The nose of a robotic mower rests on two castors. Each castor's stem must turn freely and drop when the nose is lifted, which tells the mower to stop. This part guides the stem.

Heights are from the chassis's underside, up positive.

- Stem: steel, 8 mm, upright.
- Chassis: a blind hole of 16.1 mm, narrowing slightly upward, 41 mm deep. There are two pilot holes for 3.5 mm tapping screws, 22 mm to each side.
- With the castor on the ground, the fork's collar bears upward at −6 mm, and a 14 mm clip sits on the stem at +30 mm. The clip must stop the castor after a drop of 15 mm.
- Load: 45 N sideways at the wheel's axle, at −55 mm, when the wheel meets a root.
- Mud, water and no greasing.

Plan for 40,000 a year.

The drop fixes the upper end: the clip starts at +30 mm and must land at +15 mm. The fork's collar fixes the lower end at −6 mm, so the guide is 21 mm long. A 45 N push then presses about 150 N on its lower end and 105 N on its upper end.

Acetal runs on steel without grease and isn't swollen by water. It is moulded with two core pins that meet in the middle of the bore. The bore is 8.12 mm there and widens by 0.6 degrees a side to both ends. The stem can lean by about a degree, which a castor tolerates.

The barrel is just under 16 mm and fits the chassis hole. A flange 3 mm thick lies against the underside and spreads the collar's load. Round the barrel it is 21 mm across, and two arms 12 mm wide make it 56 mm long, to reach the two screws.

The part in FreeCAD (millimetres):

```python
"""Castor bush. Z points up from the ground, along the stem's axis; the chassis's underside is at FLOOR_Z."""

import math

import FreeCAD as App
import Part
from FreeCAD import Vector

WALL = 3  # thickness of the flange
DRAFT = 1
CLEAR = 3.9
FLOOR_Z = 90
STEM_D = 8
BUSH_D = 16
BUSH_Z = (84, 105)
BUSH_SCREW_Y = 22
BUSH_WAIST_Z = sum(BUSH_Z) / 2


def slope(angle):
    return math.tan(math.radians(angle))


def boss(d, z0, z1, at=(0, 0), draft=DRAFT):
    """A round boss or core pin that has diameter d at z0 and narrows toward z1."""
    base, axis, high = Vector(at[0], at[1], z0), Vector(0, 0, 1 if z1 > z0 else -1), abs(z1 - z0)
    if draft:
        return Part.makeCone(d / 2, d / 2 - high * slope(draft), high, base, axis)
    return Part.makeCylinder(d / 2, high, base, axis)


def hole(d, z0, z1, at=(0, 0)):
    return boss(d, z0, z1, at, 0)


def turned(profile):
    """A body of revolution about Z through (r, z)."""
    points = [Vector(r, 0, z) for r, z in profile]
    face = Part.Face(Part.makePolygon(points + points[:1]))
    return face.revolve(Vector(0, 0, 0), Vector(0, 0, 1), 360)


def flange(half_width, screw_y, radius, z, thickness):
    """A slot along Y with a round middle."""
    neck_y = math.sqrt(radius**2 - half_width**2)
    edges = []
    for s in (1, -1):
        a = Vector(s * half_width, s * neck_y, z)
        b = Vector(s * half_width, s * screw_y, z)
        c = Vector(-s * half_width, s * screw_y, z)
        d = Vector(-s * half_width, s * neck_y, z)
        e = Vector(-s * half_width, -s * neck_y, z)
        edges += [
            Part.LineSegment(a, b).toShape(),
            Part.Arc(b, Vector(0, s * (screw_y + half_width), z), c).toShape(),
            Part.LineSegment(c, d).toShape(),
            Part.Arc(d, Vector(-s * radius, 0, z), e).toShape(),
        ]
    return Part.Face(Part.Wire(edges)).extrude(Vector(0, 0, thickness))


(low, top), bore, r = BUSH_Z, STEM_D / 2 + 0.06, BUSH_D / 2
bush = flange(12 / 2, BUSH_SCREW_Y, r + 2.5, FLOOR_Z - WALL, WALL)
bush = bush.fuse(turned([(0, low), (r - 1, low), (r - 0.9, FLOOR_Z - 1), (r - 0.05, FLOOR_Z - 1), (r - 0.2, top - 1), (r - 1, top), (0, top)]))
bush = bush.removeSplitter()
for end in (low - 1, top + 1):
    bush = bush.cut(boss(2 * bore, BUSH_WAIST_Z, end, draft=-0.6))
for side in (1, -1):
    bush = bush.cut(hole(CLEAR, low, top, (0, side * BUSH_SCREW_Y)))

result = bush.removeSplitter()
Part.show(result)
```
